- Wanted: the nut that a hand-cranked lead screw drives, to move a circuit breaker in and out of its cradle.
- Screw: steel, Tr16x4, greased. Its axis lies 18.9 mm above the sliding steel plate, 3 mm thick, that the nut sits on and pushes.
- Room above the plate: 32.6 mm up to a sheet guard, whose side lips stand 23 mm to each side of the axis. Along the screw, the plate offers 26.5 mm in front of a rack.
- Motion: 98.9 mm, about 25 turns, about once a year.
- Loads along the screw: up to 2.3 kN while cranking (estimate), and 6.1 kN at standstill when a short circuit tries to throw the breaker out.
- The nut must not shift on its plate under that load.
- Dusty switchroom, 40 °C. 3,000 a year.

The screw is steel, so I make the nut of CuSn12 bronze, which runs on it without seizing even when the grease is old. It is a plain block, sawn 24 mm long from 35 x 40 mm bar, milled to 32 mm high, then drilled and tapped. This bronze comes as cast bar, rough and oversize, so underside and top are milled: the one must lie flat on the plate, and the other stays 0.6 mm below the guard. The sides can stay as cast, since 40 mm leaves 3 mm at each lip.

In 24 mm the thread has six turns. Their flanks offer pi x 14 x 2 x 6 = 530 mm², so the short circuit's 6.1 kN presses them with 11.5 MPa.

Underneath, two 6 mm dowel holes and two M4 threads lie on opposite diagonals, 28 mm apart across the screw. The dowels take the thrust, 3.05 kN or 108 MPa of shear each. But it acts 18.9 mm above the plate, and tips the block over one end with 6.1 x 18.9 = 115 N m. The screws hold that, 6 and 18 mm from this end, and the farther one takes up to 115 x 18 / (6² + 18²) = 5.8 kN. Their heads are sunk into the sliding plate, and such an M4 breaks at 5.6 kN in class 8.8. So the screws must be of class 10.9, which breaks at 7.3 kN; the grip of the pressed dowels helps them and isn't counted. At 14 mm from the axis the dowel holes clear the main thread by 3 mm, so they can be 12 mm deep.

The model, in FreeCAD:

```python
"""Screw nut."""

import FreeCAD as App
import Part
from FreeCAD import Vector

DOWEL_FIT = 0.02  # a hole is reamed so much under its dowel
BASE_T = 3
SCREW_Z = 25
SCREW_D = 16
PLATE_Z = BASE_T + 0.1
PLATE_T = 3
PLATE_TOP = PLATE_Z + PLATE_T
NUT_Y, NUT_LONG = 64, 24
NUT_SCREWS, NUT_DOWELS = [[(-s * 14, NUT_Y + 6), (s * 14, NUT_Y + 18)] for s in (1, -1)]
PLATE_DOWEL = (6, 12)

block = Part.makeBox(40, NUT_LONG, 32, Vector(-20, 0, 0))
holes = [Part.makeCylinder(SCREW_D / 2, NUT_LONG, Vector(0, 0, SCREW_Z - PLATE_TOP), Vector(0, 1, 0))]
for places, d in ((NUT_SCREWS, 4), (NUT_DOWELS, PLATE_DOWEL[0] - DOWEL_FIT)):
    holes += [Part.makeCylinder(d / 2, 12, Vector(x, y - NUT_Y, 0)) for x, y in places]

result = block.cut(holes)
Part.show(result)
```
